A gear motor sets the brake of an exercise bike by pushing and pulling a magnet carrier. This part joins the motor's rod to the carrier's pin.

Datum: the pin's axis, at the inner end of its bush.

- Bush: plastic, 8.04 mm outside, with 2 mm of length under a 1 mm flange. The part holds it.
- Rod: M6, running square to the pin and toward its axis, 11 mm outward from the datum. It ends 5 mm short of the axis and is threaded to 50 mm from it.
- At assembly, the distance from the pin to the rod's far eye, nominally 70 mm, must be set to a fraction of a millimetre with ordinary spanners, and must then stay.
- Force: about 94 N, both ways.
- The magnet carrier's edge is 0.5 mm inward of the datum.
- Quantity: 30,000 a year.

Pin and rod lie at right angles and 11 mm apart, so an L of sheet steel connects them. The flat leg holds the bush in an 8 mm hole, a light press fit. The upright leg has a 6.6 mm hole for the rod. A nut on each side of it sets the length finely and locks it against push and pull.

The bush wants 2 mm of thickness. The force acts 10 mm above the middle of the flat leg, so 94 N makes 0.94 Nm. Beside the bush only 8 mm of the 16 mm width is left, which gives about 176 MPa. Mild steel, at 235 MPa, holds.

The upright leg begins 16 mm from the pin and stands 19 mm high. The nuts bear on flat metal, 1.2 mm clear of the bend. The bend's inside radius equals the thickness.

A progressive die makes the part in one pass, and it is zinc plated.

The model, in FreeCAD:

```python
"""Link."""

import math

import FreeCAD as App
import Part
from FreeCAD import Vector

T = 2
ROD_RISE = 11
HEIGHT = ROD_RISE + 8
BEND_Y = 14
BEND_R = 2
OUTER_R = BEND_R + T
BACK = BEND_Y + OUTER_R

# the folded strip, seen from the side
c = math.cos(math.radians(45))
p1 = Vector(-8, -8, 0)
p2 = Vector(-8, BEND_Y, 0)
p3 = Vector(-8, BACK, OUTER_R)
p4 = Vector(-8, BACK, HEIGHT)
p5 = Vector(-8, BACK - T, HEIGHT)
p6 = Vector(-8, BACK - T, OUTER_R)
p7 = Vector(-8, BEND_Y, T)
p8 = Vector(-8, -8, T)
outer_mid = Vector(-8, BEND_Y + OUTER_R * c, OUTER_R - OUTER_R * c)
inner_mid = Vector(-8, BEND_Y + BEND_R * c, OUTER_R - BEND_R * c)
profile = Part.Wire([
    Part.LineSegment(p1, p2).toShape(),
    Part.Arc(p2, outer_mid, p3).toShape(),
    Part.LineSegment(p3, p4).toShape(),
    Part.LineSegment(p4, p5).toShape(),
    Part.LineSegment(p5, p6).toShape(),
    Part.Arc(p6, inner_mid, p7).toShape(),
    Part.LineSegment(p7, p8).toShape(),
    Part.LineSegment(p8, p1).toShape(),
])
result = Part.Face(profile).extrude(Vector(16, 0, 0))

# rounded corners at both ends
corners = []
for edge in result.Edges:
    mid = edge.CenterOfMass
    if abs(mid.x) > 7.99 and (mid.y < -7.99 or mid.z > HEIGHT - 0.01):
        corners.append(edge)
result = result.makeFillet(3, corners)

# holes in the base and in the upright flange
result = result.cut(Part.makeCylinder(8 / 2, T))
result = result.cut(
    Part.makeCylinder(6.6 / 2, T, Vector(0, BACK - T, ROD_RISE), Vector(0, 1, 0))
)

Part.show(result)
```
